Turns the gripper of a sprue picker through 90° and carries its tool flange.

Positions run along the axis, from the front face of the front bearing towards the rear.

- Front bearing 6801: 0 to 5 mm, bore 12, inner ring 14.9 outside.
- Rear bearing 6800: 28 to 33 mm, bore 10. Its inner ring must be held endways from the rear.
- Pinion: bore 12, 14 mm wide, centred at 17.9 mm, fitted from the rear. It drives through a 4 x 4 x 12 parallel key with up to 5.9 N m.
- Tool face at -10 mm, to ISO 9409-1-25-4-M4: 31.5 mm pilot, four M4 on a 25 mm circle, 4 mm dowel.
- Gripper and load: 140 N across the axis at -42 mm, when the arm stops hard.
- Pulling a sprue free: up to 295 N along the axis, 83 mm away from it.
- 200 a year.

Bending is worst at the front bearing when a sprue is pulled free: 295 N x 83 mm = 24.5 N m. On a 12 mm journal that is 144 MPa. The key carries 5.9 N m / 6 mm = 980 N, or 49 MPa on its seat in the shaft. C45 takes both without hardening.

Shaft and flange are turned in one piece, so there is no joint between pinion seat and flange. The 12 mm diameter runs back to 28 mm for front bearing and pinion, then steps down to 10 mm, so everything goes on from the rear. A 14.4 mm collar behind the flange touches only the front bearing's inner ring.

The shaft ends at 32.8 mm, 0.2 mm inside the rear bearing. A washer under an M6 screw therefore clamps the ring and not the shaft. The keyseat, the M4 threads and the dowel hole are milled and drilled afterwards. The flange face also has a 16 mm recess, 4 mm deep.

CAD program (FreeCAD, mm):

```python
"""Wrist shaft."""

import math
import FreeCAD as App
import Part
from FreeCAD import Vector

X, Z = Vector(1, 0, 0), Vector(0, 0, 1)
PITCH = {3: 0.5, 4: 0.7, 5: 0.8, 6: 1, 8: 1.25, 10: 1.5, 16: 2}
BEARINGS = {"6005": (25, 32, 47, 12), "6001": (12, 17.1, 28, 8), "688": (8, 10.6, 16, 5), "6801": (12, 14.9, 21, 5),
            "6800": (10, 12.9, 19, 5)}  # bore, race, outside, width
PRESS = 0.01
DOWEL_FITS = {4: (3.98, 4.03), 6: (5.98, 6.03), 8: (7.98, 8.03)}  # reamed for ISO 2338 pins: tight, sliding
PINION_KEY = (4, 7.8, 3.5, 4, 12)
RACK_Y = 17.9
REAR_SEAT = 28
HUB_T, HUB_D, HUB_CIRCLE, HUB_BORE, HUB_RECESS = 10, 31.5, 25, 16, 4  # tool flange ISO 9409-1-25-4-M4


def both(half):
    return (-half, half)


HUB_HOLES = [Vector(x, y, -HUB_T) for x in both(HUB_CIRCLE / math.sqrt(8)) for y in both(HUB_CIRCLE / math.sqrt(8))]
HUB_DOWEL = [Vector(0, HUB_CIRCLE / 2, -HUB_T)]


def drill(shape, points, way, d, depth, blind=False):
    """Holes that run along way; a blind one ends in the drill's point."""
    for p in points:
        shape = shape.cut(Part.makeCylinder(d / 2, depth, p, way))
        if blind:
            shape = shape.cut(Part.makeCone(d / 2, 0, d / 2 / math.tan(math.radians(59)), p + way * depth, way))
    return shape


def tap(shape, points, way, m, depth, pitch=None):
    """Blind threads, drilled three pitches deeper."""
    pitch = pitch or PITCH[m]
    shape = drill(shape, points, way, round(m - pitch + 0.01, 1), depth + 3 * pitch, blind=True)
    return drill(shape, points, way, m, depth)


def keyseat(shape, key, z):
    width, _, floor, height, length = key
    r = width / 2
    low, high = z - length / 2, z + length / 2
    a, b = Vector(floor, -r, low + r), Vector(floor, r, low + r)
    c, d = Vector(floor, r, high - r), Vector(floor, -r, high - r)
    slot = Part.Wire([
        Part.Arc(a, Vector(floor, 0, low), b).toShape(),
        Part.LineSegment(b, c).toShape(),
        Part.Arc(c, Vector(floor, 0, high), d).toShape(),
        Part.LineSegment(d, a).toShape(),
    ])
    return shape.cut(Part.Face(slot).extrude(X * height))


def turned(profile):
    """A round piece from its half section (radius, z)."""
    points = [Vector(r, 0, z) for r, z in profile]
    return Part.Face(Part.makePolygon(points + points[:1])).revolve(Vector(0, 0, 0), Z, 360)


end, front, rear = REAR_SEAT + 4.8, (BEARINGS["6801"][0] + PRESS) / 2, (BEARINGS["6800"][0] + PRESS) / 2  # tolerance m5
hub = HUB_D / 2 - 0.02  # tolerance h8
p = turned([(0, -HUB_T), (hub - 0.3, -HUB_T), (hub, 0.3 - HUB_T), (hub, -1), (7.2, -1), (7.2, 0), (front, 0), (front, REAR_SEAT - 0.3),
            (5.7, REAR_SEAT), (rear, REAR_SEAT), (rear, end - 0.4), (4.6, end), (0, end)])
p = keyseat(p, PINION_KEY, RACK_Y)
p = tap(p, [Vector(0, 0, end)], -Z, 6, 12)
p = drill(p, [Vector(0, 0, -HUB_T)], Z, HUB_BORE, HUB_RECESS)
p = drill(p, HUB_HOLES, Z, 4, HUB_T - 1)
p = drill(p, HUB_DOWEL, Z, DOWEL_FITS[4][1], HUB_T - 1)

result = p.removeSplitter()
Part.show(result)
```
